Five copper blades stand in an insulating base, and something has to close it and stop the blades from being pushed out when the plug goes onto its busbars. Take the base's top face at the plug's centre as datum.

Blades, 25 x 3, pass upward at (30.5; 0, ±38) and (-30.5; ±19). Their 36 wide shoulders, with corners rounded to 1, end just under the datum. Cable bolts with washers 18 across sit on each blade, centred 32 up. The base's rim measures 108 x 77, with a wider part of 47 x 115 at x = 30.5.

The base offers blind 3.6 holes, 14.5 deep, at (-30.5, 0) and (30.5, ±19). It has clear holes at (-30.5, ±38) and (30.5, ±57), in bosses 10 across that stand half outside the rim, with M4 threads in the box's plate 26 below.

The push is about 130 N over the five blades, at 400 V and 100 A. Make it for 3,000 a year.

The cover touches live copper that gets warm, so it is compression moulded in glass-filled polyester (BMC), with 1° draft on its main walls.

It is a 15 mm high cap with 2.5 mm walls and a 3 mm top, which leaves 8 mm under the cable washers. Over each blade a well drops from the top to the datum, its floor 3 mm thick. The blade passes through a 27 x 3.3 slot, so the shoulders, less their rounded corners, bear on 3.5 mm at each end. A share of 26 N on 2 x 3.5 x 3 mm² is only 1.2 MPa.

The wells are 12 mm deep, so a surface path over the cover from one blade to the next has to climb both walls. Under it, along the joint with the base, the shoulders are at least 29 mm apart.

All seven screws sit on seats 9 mm above the base, 6 mm below the top. Three 4.2 x 22 tapping screws grip 13 mm of the base and make the plug one unit on the bench. The other four holes pass long M4 screws into the box.

The model, in build123d:

```python
"""Plug cover. Its five wells bear on the blades' shoulders."""

from build123d import *

SKIN = 3
COLUMN = 30.5
BAR_PITCH = 19
COVER_H = 15
PLUG_WALL = 2.5
NEUTRAL, L1, L2, L3, EARTH = POLES = [(COLUMN * (-1) ** k, BAR_PITCH * k) for k in range(-2, 3)]
PLUG_BOLTS = [(x, side * k * BAR_PITCH) for x, k in ((-COLUMN, 2), (COLUMN, 3)) for side in (-1, 1)]
COVER_SCREWS = [(-COLUMN, 0), (COLUMN, -BAR_PITCH), (COLUMN, BAR_PITCH)]
SCREW_SEAT = COVER_H - 6
BLADE_W = 25
BLADE_T = 3
ON = (Align.CENTER, Align.CENTER, Align.MIN)
CUT = Mode.SUBTRACT


def downward(z):
    return Plane((0, 0, z), x_dir=(1, 0, 0), z_dir=(0, 0, -1))


def plug_outline(grow):
    with BuildSketch() as s:
        Rectangle(2 * COLUMN + 46 + 2 * grow, 4 * BAR_PITCH + 2 * grow)
        with Locations((COLUMN, 0)):
            Rectangle(46 + 2 * grow, 6 * BAR_PITCH + 2 * grow)
        fillet(s.vertices(), 2)
    return s.sketch


def cover_notch():
    with BuildPart() as p:
        with BuildSketch(), Locations((1, PLUG_WALL / 2 - 2 * BAR_PITCH)):
            Rectangle(8, 2 * PLUG_WALL)
        extrude(amount=7, taper=3)
    return p.part


with BuildPart() as p:
    extrude(plug_outline(0), COVER_H, taper=1)
    extrude(plug_outline(-PLUG_WALL), COVER_H - SKIN, taper=1, mode=CUT)
    add(cover_notch(), mode=CUT)
    with BuildSketch(), Locations(*POLES):
        RectangleRounded(43, 13, 1)
    extrude(amount=COVER_H - 1, taper=-1)
    with BuildSketch(), Locations(*COVER_SCREWS):
        Circle(6.5)
    extrude(amount=COVER_H - 1, taper=-1)
    with BuildPart():  # outer bosses: drafted downward inside the wall, upward outside it
        with Locations(*PLUG_BOLTS):
            Cone(6.5, 6.8, COVER_H - 1, align=ON)
        extrude(plug_outline(-1), COVER_H, mode=Mode.INTERSECT)
    with Locations(*PLUG_BOLTS):
        Cone(6.4, 6.1, COVER_H, align=ON)
    with BuildSketch(downward(COVER_H)), Locations(*POLES):
        RectangleRounded(37, 8, 1)
    extrude(amount=COVER_H - SKIN, taper=1, mode=CUT)
    with BuildSketch(), Locations(*POLES):
        Rectangle(BLADE_W + 2, BLADE_T + 0.3)
    extrude(amount=SKIN, taper=-1, mode=CUT)
    with Locations(*PLUG_BOLTS, *COVER_SCREWS):
        Cone(2.25, 2.45, SCREW_SEAT, align=ON, mode=CUT)
        with Locations((0, 0, SCREW_SEAT)):
            Cone(4.3, 4.4, COVER_H - SCREW_SEAT, align=ON, mode=CUT)

result = p.part
```
